Please design the upper of two body plates for a six-rotor drone, 80 a year, used outdoors. Datum: body centre, x along one arm, an arm every 60°.

- Hinge blocks: four M3 threads per arm, at radii 186 and 218, 14.5 mm either side of its line. End before radius 228.5, where the block rises. Each arm pushes inward with 1.0 kN.
- Cheek tabs, 8 × 2 mm with 1.7 mm fillets at their roots, rise through the plate at radius 150, 20 mm either side.
- M3 posts: (±134.7, ±72), (±37, ±143.6), (±78, ±45).
- Antenna foot: 42 mm wide, ends at y = 162, screws at (±15, 156). Its lead passes down near (0, 118).
- A 136 × 120 mm circuit board, centred below, must lift out.
- Canopy corners, mirrored in both axes: (168, 30), (149, 47), (146, 68), (126, 104), (110, 130), (58, 160), (48, 152). Its inside is 3.3 mm further in, with 42.8 mm openings at arms and antenna foot.

The plate is a flat web between six arm loads, so I rout it from 2 mm carbon-fibre epoxy laminate, which needs no tooling.

Each arm gets an ear 42 mm wide that ends at radius 228, half a millimetre short of the block's rise. Across two screw holes 35.2 × 2 mm remains, so 1.0 kN gives 14 MPa. Between the ears the outline stays 4 mm inside the canopy's outer line, and a 42 mm tab runs out to the antenna foot.

The centre opening is 140 × 136 mm with 8 mm corners. That leaves 2 mm at each end of the board, and 8 mm along its sides for fingers on the plugs. Two 34 mm holes at y = ±118 save weight, and one passes the antenna lead. The cheek slots are 15 × 2.2 mm, so their round ends stay clear of the square tabs, which are 11.4 mm long across their fillets. Inside corners of the outline have a 2 mm radius for the cutter. All screw holes are 3.4 mm.

Buckling decides the material. At x = 0 the arms of one half push with 1.0 + 2 × 0.5 = 2.0 kN, so the strip on each side of the opening takes 1.0 kN. It is 80 mm wide, from y = 68 to 148, which gives 6.3 MPa even without the 34 mm hole. Its inner edge is free for 156 mm between the posts at x = ±78. In phenolic laminate, with a modulus of 7 GPa, it would buckle at about 0.69 × 0.904 × 7000 × (2 / 80)² = 2.7 MPa, less than half of that. The carbon laminate therefore has its fibres laid for at least 40 GPa in every direction of its plane. That raises the limit to 15.6 MPa, 2.5 times the load, and still above the 10.9 MPa on the 46 mm that the hole leaves. Carbon conducts, and corrodes bare aluminium in the wet, so aluminium blocks and posts need anodising. Where leads cross the opening's edge it needs edging, 1 mm thick, which the board still clears.

The part in FreeCAD (millimetres):

```python
"""Upper plate."""

import math
import FreeCAD as App
import Part
from FreeCAD import Vector

ARMS = 6
HINGE_R = 236
CLEAR = {3: 3.4, 4: 4.5}
PLATE_T = 2  # carbon-fibre epoxy, at least 40 GPa in every direction, against buckling beside the hatch
PLATE_INSET = 4  # from the canopy's outer face
EAR_W = 42
EAR_R = 228
ROUTER_R = 2  # inside corners of routed plates
HATCH = (140, 136, 8)  # the plugs are reached and the power board comes out through it
LIGHTENING_R, LIGHTENING_D = 118, 34  # holes in the upper plate
CHEEK_TAB_AT = 150
CHEEK_SLOT = (15, 2.2)
POST_FACE = 6.4
STANDOFF_AT = (78, 45)
CANOPY_WALL = 2
CANOPY_DRAFT = 3  # the plan's sizes hold at the height of the screws
CANOPY_CORNER_R = 9
ARM_FACE, ARM_FACE_HALF = 168, 30
SIDE_FACE, SIDE_FACE_FROM, SIDE_FACE_TO, SIDE_ANGLE = 161, -14, 27, 30
WAIST = (149, 47)
FRONT_FACE, FRONT_HALF = 152, 48
FRONT_SCREW_X, SIDE_SCREW_T = 37, -5
BLOCK_W = EAR_W - 2 * PLATE_T
BLOCK_SCREW_X = (-50, -18)
BLOCK_SCREW_Y = 14.5
TAB_FROM, TAB_END = 150, 162  # the foot stands between a tab of each plate
MAST_SCREW_X = 15
ARM_ANGLES = [360 / ARMS * k for k in range(ARMS)]
Z = Vector(0, 0, 1)


def turn(point, angle):
    """A point of the plane, turned about the origin."""
    c, s = math.cos(math.radians(angle)), math.sin(math.radians(angle))
    return (point[0] * c - point[1] * s, point[0] * s + point[1] * c)


def quarters(x, y):
    return sorted({(sx * x, sy * y) for sx in (1, -1) for sy in (1, -1)})


def inside_corners(shape):
    """The upright edges at the concave corners of the plate's outline."""
    corners = [turn((ARM_FACE - PLATE_INSET, s * EAR_W / 2), a) for a in ARM_ANGLES for s in (1, -1)]
    corners += [(s * EAR_W / 2, FRONT_FACE - PLATE_INSET) for s in (1, -1)]
    return [e for e in shape.Edges
            if e.BoundBox.ZLength > PLATE_T / 2
            and any(math.hypot(e.CenterOfMass.x - x, e.CenterOfMass.y - y) < 0.01 for x, y in corners)]


def skirt_points():
    quarter = [(ARM_FACE, ARM_FACE_HALF), WAIST, turn((SIDE_FACE, SIDE_FACE_FROM), SIDE_ANGLE), turn((SIDE_FACE, SIDE_FACE_TO), SIDE_ANGLE),
               turn((ARM_FACE, -ARM_FACE_HALF), ARM_ANGLES[1]), turn((ARM_FACE, ARM_FACE_HALF), ARM_ANGLES[1]), (FRONT_HALF, FRONT_FACE)]
    half = quarter + [(-x, y) for x, y in quarter[::-1]]
    return half + [(-x, -y) for x, y in half]


def skirt(inset):
    """The canopy's plan, set in by inset."""
    points = [Vector(x, y, 0) for x, y in skirt_points()]
    arcs = []
    for k, p in enumerate(points):
        u = (p - points[k - 1]).normalize()
        v = (points[(k + 1) % len(points)] - p).normalize()
        bend = math.atan2(u.cross(v).z, u.dot(v))  # positive at convex corners
        side = math.copysign(1, bend)
        run = CANOPY_CORNER_R * math.tan(abs(bend) / 2)
        centre = p - u * run + Z.cross(u) * (side * CANOPY_CORNER_R)
        radius = CANOPY_CORNER_R - side * inset
        start = p - u * run + Z.cross(u) * inset
        middle = centre + (p - centre).normalize() * radius
        end = p + v * run + Z.cross(v) * inset
        arcs.append((start, middle, end))
    edges = []
    for k, arc in enumerate(arcs):
        edges.append(Part.LineSegment(arcs[k - 1][2], arc[0]).toShape())
        edges.append(Part.Arc(*arc).toShape())
    return Part.Face(Part.Wire(edges))


def side_places(across):
    """Where the canopy's four slanted sides are met, across from their middle: x, y and the way they face."""
    x, y = turn((SIDE_FACE, across), SIDE_ANGLE)
    return [(x, y, SIDE_ANGLE), (-x, y, 180 - SIDE_ANGLE), (-x, -y, 180 + SIDE_ANGLE), (x, -y, -SIDE_ANGLE)]


CANOPY_SCREWS = side_places(SIDE_SCREW_T) + [(x, y, math.copysign(90, y)) for x, y in quarters(FRONT_SCREW_X, FRONT_FACE)]
WALL_RUN = turn((CANOPY_WALL, 0), CANOPY_DRAFT)[0]
POSTS = [(x - turn((WALL_RUN + POST_FACE, 0), a)[0], y - turn((WALL_RUN + POST_FACE, 0), a)[1], a) for x, y, a in CANOPY_SCREWS]
BLOCK_SCREWS = [(x, y) for x in BLOCK_SCREW_X for y in (-BLOCK_SCREW_Y, BLOCK_SCREW_Y)]
EAR_HOLES = [turn((HINGE_R + x, y), a) for a in ARM_ANGLES for x, y in BLOCK_SCREWS]
FRAME_HOLES = EAR_HOLES + [p[:2] for p in POSTS] + quarters(*STANDOFF_AT)
MAST_SCREWS = [(s * MAST_SCREW_X, (TAB_FROM + TAB_END) / 2) for s in (1, -1)]
CHEEK_SLOTS = [(turn((CHEEK_TAB_AT, s * (BLOCK_W + PLATE_T) / 2), a), a) for a in ARM_ANGLES for s in (1, -1)]


def slot_cutter(length, width):
    """A slot with round ends, along x and centred on the origin."""
    r = width / 2
    h = length / 2 - r
    wire = Part.Wire([
        Part.LineSegment(Vector(-h, -r, 0), Vector(h, -r, 0)).toShape(),
        Part.Arc(Vector(h, -r, 0), Vector(h + r, 0, 0), Vector(h, r, 0)).toShape(),
        Part.LineSegment(Vector(h, r, 0), Vector(-h, r, 0)).toShape(),
        Part.Arc(Vector(-h, r, 0), Vector(-h - r, 0, 0), Vector(-h, -r, 0)).toShape(),
    ])
    return Part.Face(wire).extrude(Vector(0, 0, PLATE_T + 2))


def plate_blank():
    """The canopy's plan, with an ear for each arm, slots for its cheeks, and a tab for the mast."""
    blank = skirt(PLATE_INSET).extrude(Vector(0, 0, PLATE_T))
    ear = Part.makeBox(EAR_R, EAR_W, PLATE_T, Vector(0, -EAR_W / 2, 0))
    ears = [ear.rotated(Vector(0, 0, 0), Z, a) for a in ARM_ANGLES]
    tab = Part.makeBox(EAR_W, TAB_END, PLATE_T, Vector(-EAR_W / 2, 0, 0))
    blank = blank.multiFuse(ears + [tab]).removeSplitter()
    blank = blank.makeFillet(ROUTER_R, inside_corners(blank))
    slot = slot_cutter(*CHEEK_SLOT)
    slots = [slot.rotated(Vector(0, 0, 0), Z, a).translated(Vector(x, y, -1)) for (x, y), a in CHEEK_SLOTS]
    return blank.cut(slots)


def hole(x, y, d):
    return Part.makeCylinder(d / 2, PLATE_T + 2, Vector(x, y, -1))


hatch = Part.makeBox(HATCH[0], HATCH[1], PLATE_T + 2, Vector(-HATCH[0] / 2, -HATCH[1] / 2, -1))
hatch = hatch.makeFillet(HATCH[2], [e for e in hatch.Edges if e.BoundBox.ZLength > PLATE_T])
cutters = [hatch]
cutters += [hole(x, y, LIGHTENING_D) for x, y in quarters(0, LIGHTENING_R)]
cutters += [hole(x, y, CLEAR[3]) for x, y in FRAME_HOLES + MAST_SCREWS]

result = plate_blank().cut(cutters)
Part.show(result)
```
